Shaft of a stepper motor. Datum: mounting face; plus is into the motor. 20,000 a year.

- Pulley: 14 mm h6 end out to -40 mm, key 5 x 25 mm, M5 thread in the end.
- Ball bearings, 15 mm bore, 11 wide, at 4.5 and 101.5 mm. Spacer rings, 15.08 bore and 21 outside, lie inboard of them and end at 23.0 and 97.5 mm; the shaft must stop them there.
- Iron cores, 18 mm bore, from 23.0 to 96.1 mm. Each has a tab 4.95 mm wide, its tip 7.8 mm from the axis. The outer two cores have the opposite magnetic polarity to the inner two, and the shaft must not bridge them.
- Encoder hub, 8 mm bore, from 119.7 to 125.9 mm, stopped at its front; an M3 screw bears at 123.4 mm. A cover closes the space at 128 mm. The encoder's board lies round the shaft from 116.0 to 117.6 mm, with a 13 mm bore.
- Loads: 8 N m; 130 N sideways at -20 mm; 30 N along.

The cores' polarity rules out carbon steel, so the shaft is turned from stainless steel 303, and its seats are ground between centres. Both centre holes are therefore 60 degree cones: in 90 degree ones, a 60 degree centre would stand on its tip at the rear and on the thread's edge at the front. The front cone is 6.5 mm wide at the mouth, in front of the M5 thread, which leaves 0.75 mm to the keyway's floor. The rear one is 3.35 mm wide, and its 1.6 mm pilot hole, 3.5 mm deep, clears the centre's tip by 0.6 mm.

It steps from 14 mm to 15.01 mm journals, a light press in the bearings, and to 17.97 mm under the cores, which leaves 0.015 mm a side for a bond. The ends of that seat, at 23.0 and 97.5 mm, are the spacers' shoulders. Behind the rear bearing, a 10 mm neck ends in the hub's shoulder, and a 7.98 mm stub carries the hub.

The output keyway is 3 mm deep and 4.97 wide, so the key presses in. Output keyway, core keyway and the stub's flat face the same way and are milled in one set-up.

Bending at the front bearing is 130 x 30 / 332 = 12 MPa. Even an 8 mm round with the M5 hole in it, which clears the keyway, would carry 8 N m at 94 MPa in shear.

The part in FreeCAD (millimetres):

```python
"""Shaft."""

from math import radians, tan
import FreeCAD as App
import Part
from FreeCAD import Vector

PILOT_H = 2
OUTPUT_D, OUTPUT_L = 14, 40
KEY_W, KEY_L, KEYWAY_DEPTH = 5, 25, 3  # DIN 6885 key, form AB
KEYWAY_W = KEY_W - 0.03  # P9
END_THREAD, END_THREAD_L, END_DRILL_L = 5, 10, 14  # depths
END_CHAMFER, END_SINK_D = 0.5, 6.5
FRONT_L = 20
REAR_L = 15
EDGE = 0.3
SHEET_T, STATOR_SHEETS = 0.46, 174  # the stack is gauged to its length within half a sheet, whatever the count
STACK_L = STATOR_SHEETS * SHEET_T
SEAT_D = 18
SEAT_PLAY = 0.03
SEAT_KEYWAY = 7.65
BEARING_BORE = 15
BEARING_W = 11
JOURNAL_D = BEARING_BORE + 0.01
FRONT_SPACER_L = 7.5
REAR_SPACER_L = 4
WASHER_GAP = 2
REAR_POCKET = 12.5
NECK_D, STUB_D, STUB_PLAY, STUB_FLAT, CENTRE_D = 10, 8, 0.02, 3.5, 3.35
CENTRE_PILOT_D, CENTRE_PILOT_L = 1.6, 3.5  # depth from the shaft's end
REAR_AT = FRONT_L + STACK_L
COVER_AT = REAR_AT + REAR_L
WASHER_AT = 2.5
FRONT_BEARING_AT = WASHER_AT + WASHER_GAP
REAR_BEARING_AT = REAR_AT + REAR_POCKET - BEARING_W
ROTOR_AT = FRONT_BEARING_AT + BEARING_W + FRONT_SPACER_L
SEAT_END = REAR_BEARING_AT - REAR_SPACER_L  # 1.5 past the cores, so that both spacers bear on the shaft's shoulders
JOURNAL_END = REAR_BEARING_AT + BEARING_W + EDGE
BOARD_T = 1.6
STUD_H = 1
BOARD_AT = COVER_AT + STUD_H
BOARD_TOP = BOARD_AT + BOARD_T
READER = (4, 4, 1.05)
READER_GAP = 1.75
DISC_T = 0.5
DISC_AT = BOARD_TOP + READER[2] + READER_GAP
HUB_L = 5
HUB_PILOT_L = 1.2
HUB_AT = DISC_AT + DISC_T
SHAFT_END = HUB_AT + HUB_L - EDGE


def slope(angle):
    return tan(radians(angle))


def spun(*points):
    """The solid of revolution of a half section of (radius, z) points."""
    section = Part.makePolygon([Vector(r, 0, z) for r, z in points + points[:1]])
    return Part.Face(section).revolve(Vector(0, 0, 0), Vector(0, 0, 1), 360)


def tapped(diameter, pitch, thread_l, drill_l):
    """A blind tapped hole that runs up from z = 0."""
    core = (diameter - pitch) / 2
    return spun((0, 0), (diameter / 2, 0), (diameter / 2, thread_l), (core, thread_l), (core, drill_l), (0, drill_l + core / slope(59)))


SHAFT_STEPS = [(OUTPUT_D, -OUTPUT_L, -PILOT_H), (JOURNAL_D, -PILOT_H, ROTOR_AT), (SEAT_D - SEAT_PLAY, ROTOR_AT, SEAT_END),
               (JOURNAL_D, SEAT_END, JOURNAL_END), (NECK_D, JOURNAL_END, HUB_AT - HUB_PILOT_L),
               (STUB_D - STUB_PLAY, HUB_AT - HUB_PILOT_L, SHAFT_END)]
SHAFT_LEADS = [END_CHAMFER, (JOURNAL_D - OUTPUT_D) / 2, EDGE, EDGE, EDGE, EDGE]

steps = []
for k, (diameter, start, end) in enumerate(SHAFT_STEPS):
    # Each step has a lead-in at the end from which its part goes on
    r, lead = diameter / 2, SHAFT_LEADS[k]
    front = [(r - lead, start), (r, start + lead)] if k < 2 else [(r, start)]
    back = [(r, end)] if k < 2 else [(r, end - lead), (r - lead, end)]
    steps.append(spun((0, start), *front, *back, (0, end)))
shaft = steps[0].multiFuse(steps[1:]).removeSplitter()

# Thread and centre holes; the cones seat the grinder's 60 degree centres
shaft = shaft.cut(tapped(END_THREAD, 0.8, END_THREAD_L, END_DRILL_L).translated(Vector(0, 0, -OUTPUT_L)))
shaft = shaft.cut(Part.makeCone(END_SINK_D / 2, 0, END_SINK_D / 2 / slope(30), Vector(0, 0, -OUTPUT_L)))
centre_h = CENTRE_D / 2 / slope(30)
shaft = shaft.cut(Part.makeCone(0, CENTRE_D / 2, centre_h, Vector(0, 0, SHAFT_END - centre_h)))
shaft = shaft.cut(Part.makeCylinder(CENTRE_PILOT_D / 2, CENTRE_PILOT_L, Vector(0, 0, SHAFT_END - CENTRE_PILOT_L)))

# Keyway of the output end, keyway for the rotor sheets and flat for the encoder's set screw
x, w = OUTPUT_D / 2 - KEYWAY_DEPTH, KEYWAY_W / 2
low, high = -OUTPUT_L - KEY_L, -OUTPUT_L + KEY_L
a, b = Vector(x, -w, low), Vector(x, w, low)
c, d = Vector(x, w, high - w), Vector(x, -w, high - w)
slot = Part.Wire([
    Part.LineSegment(a, b).toShape(),
    Part.LineSegment(b, c).toShape(),
    Part.Arc(c, Vector(x, 0, high), d).toShape(),
    Part.LineSegment(d, a).toShape(),
])
shaft = shaft.cut(Part.Face(slot).extrude(Vector(OUTPUT_D, 0, 0)))
shaft = shaft.cut(Part.makeBox(SEAT_D, KEY_W, SEAT_END - ROTOR_AT, Vector(SEAT_KEYWAY, -KEY_W / 2, ROTOR_AT)))
shaft = shaft.cut(Part.makeBox(STUB_D, STUB_D, HUB_L, Vector(STUB_FLAT, -STUB_D / 2, HUB_AT)))

result = shaft.removeSplitter()
Part.show(result)
```
